A 6 mm metal terminal post sticks up 8 mm through the rim of a blotter's base, with a 0.4 mm chamfer at its tip. Its foot stops it from rising; your part stops it from dropping when a lead is pushed onto the plug above with up to 15 N. It also has to close the O-ring seat in the rim, 8.4 mm across, and show users that this is the positive pole.

The plug screws down onto the post's end and must not touch your part. When the lid is lowered, a 16 mm hole in it passes round the post, up to 0.5 mm off centre. Expect buffer with methanol, and 4 to 40 °C. 300 a year.

A plain ring pressed onto the post does the holding without a screw or thread. It is turned from red acetal, which is tough, takes up little water and marks the positive pole.

The bore is 5.9 mm, 0.1 mm tight on the post. That gives roughly 26 MPa of pressure over 141 mm²; at a friction of 0.2 it holds about 700 N at first. Acetal creeps, but 15 N leaves ample margin.

The outside is 14 mm. It covers the O-ring seat by 2.8 mm all round and still clears the lid's hole by 0.5 mm when the lid is fully off centre. A 0.5 mm chamfer on the top edge helps the hole find its way over. The height of 7.5 mm leaves the post 0.5 mm proud, so the plug seats on metal.

The part in CadQuery (millimetres):

```python
"""Anode collar."""

import cadquery as cq

EDGE_BREAK = 0.5
COLLAR_D, COLLAR_H = 14, 7.5
COLLAR_BORE = 5.9

result = (
    cq.Workplane("XY")
    .circle(COLLAR_D / 2)
    .extrude(COLLAR_H)
    .faces(">Z")
    .edges()
    .chamfer(EDGE_BREAK)
    .cut(cq.Workplane("XY").circle(COLLAR_BORE / 2).extrude(COLLAR_H))
)
```
